The steerable nose leg of a 90 kg unmanned aircraft turns in a metal sleeve, 29 mm outside. Two decks, square to the leg, hold the sleeve; yours is the lower one. 60 a year.

Datum: the leg's axis. The upper deck's middle is 53 mm above yours, and it takes the vertical load. If the wheel strikes an edge with 270 N of drag, your deck takes 1.6 kN fore and aft in its own plane.

The pod's nose surrounds the deck. Inside, it is about 188 mm wide at the axis and 238 mm at a cross-frame 124 mm behind it. Deck, pod, frame and sleeve are glued together.

Two battery packs, 1.4 kg each, stand on the deck, centred 60 mm to each side and 42 mm behind the axis. Each covers 46 × 138 mm. One 25 mm strap goes round both and under the deck.

The two decks hold the leg as a couple, so this one works in its own plane. That suits a flat plate glued all round: the skin and the frame take the force at its edge.

I use 9 mm plywood, laser-cut. The sleeve bears on 29 × 9 = 261 mm², so 1.6 kN gives 6 MPa, which plywood takes easily. The hole is 29.2 mm, the sleeve plus its glue line.

The outline follows the pod's inside. It runs from 70 mm ahead of the axis, which gives the sleeve wood in front, back to the cross-frame.

The packs stand on solid plate. Just outside them are two slots of 7 × 27 mm for the strap, so it draws both packs down and inward together. Between the packs, behind the sleeve, is a window of 60 × 60 mm with rounded corners; 7 mm of plate remains between it and each pack.

The model, in CadQuery:

```python
"""Lower nose plate. With the nose plate it takes the leg's bending as a couple."""

import cadquery as cq
from math import cos, pi, radians, sin, sqrt

POD_WALL = 1.5
SEAM_DRAFT = 0.04
BOND = 0.1
PLY = 6
PLY_THICK = 9
SIDES = (1, -1)  # port, starboard
POD_HALF, POD_TOP, CHIN, BELLY, NOSE_Z, WAIST_Z = 175, 612, 264, 292, 388, 480
NOSE_PLAN, NOSE_CROWN, NOSE_CHIN = 600, 900, 330
POD_BAYS = (4, 14, 36, 100, 200, 320, 460, 600, 760, 880, 1030, 1160)
FIREWALL_Y = 1490
COWL_END = 1750
COWL_TOP = 570
TAIL_NARROWS, TAIL_RISES = 14, 30
FRAME_YS = (266, 536, 790, 962)
STRAP_WIDTH = 25
NOSE_AXLE_Y = 144
NOSE_R = 58
RAKE = 5
PIVOT = (-26, 7.5)
TRAIL = 26
TRAIL_LENGTH = 130
SLEEVE_ZS = (144.5, 208)
SLEEVE_OD = 29
BATTERY = (46, 138, 116)
NOSE_PACK = (60, 42)  # from the nose strut: a servo pack stands to each side of it


def swell(run, length, power=2.0):
    """A rounded nose: 0 at its tip, 1 from length on."""
    return sqrt(1 - (1 - min(run / length, 1)) ** power)


def ease(value, start, end):
    t = min(max((value - start) / (end - start), 0), 1)
    return t * t * (3 - 2 * t)


def oval(y, half, low, waist, top, above, below):
    """A closed section across Y; above and below say how full it is (2 is an ellipse). Its halves keep their draft up to the seam."""
    points, count = [], 12
    for k in range(count + 1):
        c, s = sin(pi * k / count), -cos(pi * k / count)
        high, power = (top - waist, above) if s > 0 else (waist - low, below)
        r = (abs(c) ** power + abs(s) ** power) ** (-1 / power)
        points.append((half * r * c, waist + (high - SEAM_DRAFT * half * r * c * (1 - r * c) ** 2) * r * s))
    run = points[1][0]
    return cq.Wire.assembleEdges([
        cq.Edge.makeSpline(
            [cq.Vector(side * u, y, z) for u, z in points[::side]],
            tangents=[cq.Vector(k, 0, SEAM_DRAFT) * (run * side) for k in SIDES],
            parameters=[float(k) for k in range(count + 1)],
            scale=False,
        )
        for side in SIDES
    ])


def pod_row(y, wall):
    run, aft = y - wall, ease(y, 1100, 1750)
    half = (POD_HALF - wall) * swell(run, NOSE_PLAN - wall, 2.2) - TAIL_NARROWS * aft
    low = NOSE_Z - (NOSE_Z - CHIN - wall) * swell(run, NOSE_CHIN - wall, 3.2) + (BELLY - CHIN) * ease(y, 100, 1090) + TAIL_RISES * ease(y, 1405, 1650)
    top = NOSE_Z + (POD_TOP - NOSE_Z - wall) * swell(run, NOSE_CROWN - wall, 3.0) - (POD_TOP - COWL_TOP) * ease(y, 900, 1400)
    waist = NOSE_Z + (WAIST_Z - NOSE_Z) * ease(y, 0, 1000)
    return y, half, low, waist, top, 2.1 + 0.5 * ease(y, 200, 950) + 1.3 * ease(y, 850, 1350), 2.4 + 1.4 * ease(y, 0, 800)


def pod_body(wall=0.0):
    stations = [wall + run for run in (0.2, 2, 7, 16, 30, 50)] + [85, 130, 190, 260, 345, 435, 530, 620, 700, 790, 900, 1000, 1095, 1190, 1280, 1350, 1405, 1455, FIREWALL_Y + 10]
    lofts = [cq.Solid.makeLoft([oval(*pod_row(y, wall)) for y in stations]) for _ in range(2)]
    ends = [0, *(wall + run for run in POD_BAYS), COWL_END]
    cap, *bays = [lofts[k % 2].intersect(slab(-300, 300, *ends[k:k + 2], 0, 800)).Solids()[0] for k in range(len(ends) - 1)]
    return cap.fuse(*bays)


def slab(x0, x1, y0, y1, z0, z1):
    return cq.Solid.makeBox(x1 - x0, y1 - y0, z1 - z0, cq.Vector(x0, y0, z0))


def patch(x0, x1, y0, y1, radius=0):
    outline = cq.Wire.makePolygon([cq.Vector(x0, y0), cq.Vector(x1, y0), cq.Vector(x1, y1), cq.Vector(x0, y1)], close=True)
    face = cq.Face.makeFromWires(outline)
    return face.fillet2D(radius, face.Vertices()) if radius else face


def flat(shape, plane):
    """A body's cut on the plane, in that plane's own coordinates."""
    cut = shape.intersect(cq.Face.makePlane(9000, 9000, plane.origin, plane.zDir))
    return plane.toLocalCoords(max(cut.Faces(), key=lambda f: f.Area()))


RAKED = cq.Location(cq.Vector(0, 0, 0), cq.Vector(1, 0, 0), -RAKE)
TRAILING = cq.Location(cq.Vector(0, *PIVOT)) * cq.Location(cq.Vector(0, 0, 0), cq.Vector(1, 0, 0), TRAIL)
AXLE = (RAKED * TRAILING * cq.Location(cq.Vector(0, 0, -TRAIL_LENGTH))).toTuple()[0]
STRUT = cq.Location(cq.Vector(0, NOSE_AXLE_Y, NOSE_R) - cq.Vector(*AXLE)) * RAKED
LOWER_PLATE_Z = SLEEVE_ZS[0] + 1
NOSE_PACK_HALF = NOSE_PACK[0] + BATTERY[0] / 2


def nose_deck(z):
    """What fits the pod square to the strut, from that height on, as far aft as the nose frame."""
    top_y = (STRUT * cq.Location(cq.Vector(0, 0, z + PLY_THICK))).toTuple()[0][1]
    end = (FRAME_YS[0] - PLY - top_y) / cos(radians(RAKE))
    plane = cq.Plane(STRUT * cq.Location(cq.Vector(0, 0, z)))
    return flat(pod_body(POD_WALL + BOND), plane).intersect(patch(-200, 200, -70, end))


outline = (
    cq.Sketch()
    .face(nose_deck(LOWER_PLATE_Z)).clean()
    .circle(SLEEVE_OD / 2 + BOND, mode="s").clean()
    .face(patch(-30, 30, 40, 100, 20), mode="s").clean()
    .push([(s * (NOSE_PACK_HALF + 3.5), NOSE_PACK[1]) for s in SIDES])
    .rect(7, STRAP_WIDTH + 2, mode="s")
    .reset()
    .clean()
)

result = cq.Workplane("XY").placeSketch(outline).extrude(PLY_THICK)
```
